Close the outer side of a robot vacuum's right wheel gearbox, keep hair out and carry the outer ends of its shafts. Measured from the axle's axis at the case's open rim (x rearward, z up, depth inward), the case's room is a taut line round circles of radius 19.4, 15.6, 12.2 and 12.6 mm at (0, 0), (-22.8, 1.0), (-40.6, -1.4) and (-46.1, 11.5), with 1.8 mm walls; a 9 x 4 mm bush carries the axle and sees 34 N from the wheel; 2 mm gear pins at the second and third points stand 0.8 mm past the rim, with gear hubs 0.4 mm below it and the second point's 48 teeth (module 0.6) 0.8 mm below. Screw sockets 7.3 mm wide and 2 mm deep, for 2.2 x 6.5 mm thread-forming screws with heads 4.2 mm wide and 1.8 mm high, lie at (-18, 24), (-30, -17.8), (12, 20.5) and (-56.5, -2.5), and a fixed 6.2 mm post stops the swinging gearbox at (10.5, 24), 1 mm outside the rim, with up to 28 N; 50,000 a year.

This lid is also a bearing plate and a stop, so it is moulded in PC-ABS, which is tougher than plain ABS.

- The plate is 2 mm thick and follows the case's outline. A lip 0.7 mm deep fits inside the walls and closes the joint to hair.
- Over the second gear's teeth the lip is left out. It would stand only 0.1 mm from them, and the end thrust belongs on the hub.
- A 13 mm boss, 4 mm deep, holds the bush in an 8.95 mm bore. The plate closes the outer end.
- The pins get loose seats of 2.15 mm, as the case already grips them. Low 0.2 mm pads round them take the gears' hubs.
- Four ears reach 2 mm into the case's sockets. With 0.15 mm of play all round they don't locate the cover: the pins, with 0.075 mm, and the lip, with 0.1 mm, do so first. The one at (12, 20.5) is 4 mm thick and meets the stop post with its rim.
- Screw heads lie in 4.6 mm recesses.

The part in FreeCAD (millimetres):

```python
"""Right wheel cover, drawn at its place in the robot: x rearward, y outward, z up. The axle's axis meets the case's open rim at (15, 137.8, 32.5)."""

import math
import FreeCAD as App
import Part
from FreeCAD import Vector

THIN = 1.8
DRAFT = 0.6
SMALL_HOLE = 2.4
STAGE_1 = (0.5, 12, 44)
STAGE_2 = (0.6, 12, 48)
WHEEL_STAGE = (0.8, 12, 45)
SHIFT = 0.3
GEAR_ROOM = 10.3
GEAR_PIN = 2
CASE_WALL = 2
PIN_SEAT = 0.9
PRESS, LEAD_IN = 0.05, 0.3  # of bushes and bearings, and the chamfer of their seats


def centres(stage):
    return stage[0] * (stage[1] + stage[2]) / 2


def toward(point, distance, angle):
    return point[0] + distance * math.cos(math.radians(angle)), point[1] + distance * math.sin(math.radians(angle))


def train(output, stages, angles):
    """The axes of a gear train, from the output back to the motor."""
    axes = [output]
    for stage, angle in zip(stages, angles):
        axes.append(toward(axes[-1], centres(stage), angle))
    return axes


WHEEL_D = 65
AXLE = (15, WHEEL_D / 2)
WHEEL_STAGES, WHEEL_ANGLES = (WHEEL_STAGE, STAGE_2, STAGE_1), (177.5, 187.5, 113)
WHEEL_AXES = train(AXLE, WHEEL_STAGES, WHEEL_ANGLES)
WHEEL_ROOM = (19.4, 15.6, 12.2, 12.6)  # round each axis, inside the case
CASE_Y = 125.5
GEARS_Y = CASE_Y + CASE_WALL
COVER_Y = GEARS_Y + GEAR_ROOM
CASE_SCREWS, EAR_D = [(-3, 56.5), (-15, 14.7), (27, 53), (-41.5, 30)], 7


def at_y(point, y):
    """A point given by its x and z, at height y."""
    return Vector(point[0], y, point[1])


def discs(d, points, start, end):
    """Cylinders along Y from start to end."""
    way = Vector(0, math.copysign(1, end - start), 0)
    return [Part.makeCylinder(d / 2, abs(end - start), at_y(p, start), way) for p in points]


def hull(points, radii, start, end):
    """A taut line round circles, extruded along Y from start to end."""
    circles, ring = list(zip(points, radii)), []
    for angle in range(360):
        outer = max(circles, key=lambda c: c[0][0] * math.cos(math.radians(angle)) + c[0][1] * math.sin(math.radians(angle)) + c[1])
        ring += [outer] * (not ring or ring[-1] != outer)
    ring = ring[:-1] if ring[0] == ring[-1] else ring
    following = ring[1:] + ring[:1]
    leaves = [math.degrees(math.atan2(q[1] - p[1], q[0] - p[0]) - math.acos((r - s) / math.dist(p, q))) for (p, r), (q, s) in zip(ring, following)]
    edges = []
    for (centre, r), (next_centre, s), come, go in zip(ring, following, leaves[-1:] + leaves, leaves):
        middle = come + (go - come) % 360 / 2
        first, second, third = [at_y(toward(centre, r, a), start) for a in (come, middle, go)]
        edges.append(Part.Arc(first, second, third).toShape())
        edges.append(Part.LineSegment(third, at_y(toward(next_centre, s, go), start)).toShape())
    return Part.Face(Part.Wire(edges)).extrude(Vector(0, end - start, 0))


def seats(d, points, mouth, end):
    """Holes with a lead-in."""
    way = Vector(0, math.copysign(1, end - mouth), 0)
    lead_ins = [Part.makeCone(d / 2 + LEAD_IN, d / 2, LEAD_IN, at_y(p, mouth), way) for p in points]
    return discs(d, points, mouth, end) + lead_ins


def tip_room(stage, axis, start, end):
    """Where a cover's lip is left out, so that a wheel's end thrust goes through its hub."""
    return discs(stage[0] * (stage[2] + 2 - 2 * SHIFT) + 6, [axis], start, end)[0]


def wheel_case_shape(grow, start, end):
    return hull(WHEEL_AXES, [r + grow for r in WHEEL_ROOM], start, end)


def make_right_wheel_cover():
    outer = COVER_Y + CASE_WALL
    plate = wheel_case_shape(THIN, COVER_Y, outer)
    lip = wheel_case_shape(-0.1, COVER_Y, COVER_Y - 0.7)
    lip = lip.cut(wheel_case_shape(-1.3, COVER_Y, COVER_Y - 0.7))
    lip = lip.cut(tip_room(STAGE_2, WHEEL_AXES[1], COVER_Y, COVER_Y - 0.7))
    ears = discs(EAR_D, CASE_SCREWS, COVER_Y - 2, outer)
    boss = Part.makeCone(13 / 2, 13 / 2 - 4 * math.tan(math.radians(DRAFT)), 4, at_y(AXLE, COVER_Y), Vector(0, -1, 0))
    pin_pads = discs(4.6, WHEEL_AXES[1:3], COVER_Y, COVER_Y - 0.2)
    cover = plate.fuse([lip, boss] + ears + pin_pads).removeSplitter()

    pockets = discs(4.6, CASE_SCREWS, outer, COVER_Y - 0.2)
    pockets += discs(SMALL_HOLE, CASE_SCREWS, outer, COVER_Y - 2)
    pockets += seats(9 - PRESS, [AXLE], COVER_Y - 4, COVER_Y)
    pockets += seats(GEAR_PIN + 0.15, WHEEL_AXES[1:3], COVER_Y - 0.2, COVER_Y + PIN_SEAT)
    for pocket in pockets:
        cover = cover.cut(pocket)
    return cover.removeSplitter()


result = make_right_wheel_cover()
Part.show(result)
```
